Hire crews must reach the bolts at the front of a robot arm's foot without tools, and visitors shouldn't see them. From the arm's axis at table level, with x to the rear, a 15 mm thick base plate reaches x = -93 and 120 mm to each side. On it stand bolt heads up to 27.4 mm above the table, the outermost at (-60, ±100), and the arm's round base, about 70 mm in radius at that height.

Steel countersunk screws lie flush in the plate at (-82, ±110) and (-12, ±110), and may be used for holding. A taller box closes the rear from x = 0. The cover should stay within x = -110 and 150 mm to each side, lift off with the arm in place and fit a 350 mm print bed; 100 a year, indoors.

The cover is a low hood, open below and to the rear, so it lifts and pulls forward while the arm stands. It is printed in PETG because 100 a year pay for no mould, and at 276 x 98 mm it fits the bed in one piece.

The height is 32 mm. With a 3 mm roof, that leaves 1.6 mm over the tallest bolt head. The front wall clears the base plate by 2 mm and runs down to the table. A round notch of 72 mm radius lets the arm's base through with about 2 mm of gap, and the rear edge stops 0.3 mm short of the box.

Four 14 mm columns come down on the plate's steel screws. Each has a pocket, 10.3 mm wide and 3.3 mm deep, for a glued magnet, so the cover holds without a tool or a loose screw. It prints with the roof on the bed, and walls and columns grow up from it. The outer edges are rounded at 8 mm and need some support.

The part in CadQuery (millimetres):

```python
"""Front cover."""

import cadquery as cq

PLATE_T = 15
BOX_ROUND = 8
COVER_X, COVER_Y, COVER_HIGH, COVER_WALL, COVER_NOTCH = (-98, 0), 138, 32, 3, 72
MAGNET_D, MAGNET_T, MAGNET_COLUMN = 10, 3, 14  # the covers lift off without a tool
COVER_COLUMNS = [(-82, -110), (-12, -110), (-82, 110), (-12, 110)]


def hood(x, y, high, wall, r):
    """A box with round edges that is open below."""

    def block(inset):
        return (
            cq.Workplane("XY", origin=(x[0] + inset, y[0] + inset, 0))
            .box(x[1] - x[0] - 2 * inset, y[1] - y[0] - 2 * inset, high - inset, centered=False)
            .edges("|Z or >Z")
            .fillet(r - inset)
        )

    return block(0).cut(block(wall))


def add_columns(part, points, top):
    """Columns down to the base plate, each with a pocket for a magnet."""
    base = cq.Workplane("XY", origin=(0, 0, PLATE_T)).pushPoints(points)
    columns = base.circle(MAGNET_COLUMN / 2).extrude(top - PLATE_T)
    pockets = (
        cq.Workplane("XY", origin=(0, 0, PLATE_T))
        .pushPoints(points)
        .circle((MAGNET_D + 0.3) / 2)
        .extrude(MAGNET_T + 0.3)
    )
    return part.union(columns).cut(pockets)


cover = (
    hood((COVER_X[0], COVER_X[1] + 20), (-COVER_Y, COVER_Y), COVER_HIGH, COVER_WALL, BOX_ROUND)
    .copyWorkplane(cq.Workplane("YZ", origin=(COVER_X[1] - 0.3, 0, 0)))
    .split(keepBottom=True)
)
cover = add_columns(cover, COVER_COLUMNS, COVER_HIGH - 1)
cover = cover.cut(cq.Workplane("XY").circle(COVER_NOTCH).extrude(COVER_HIGH))

result = cover
```
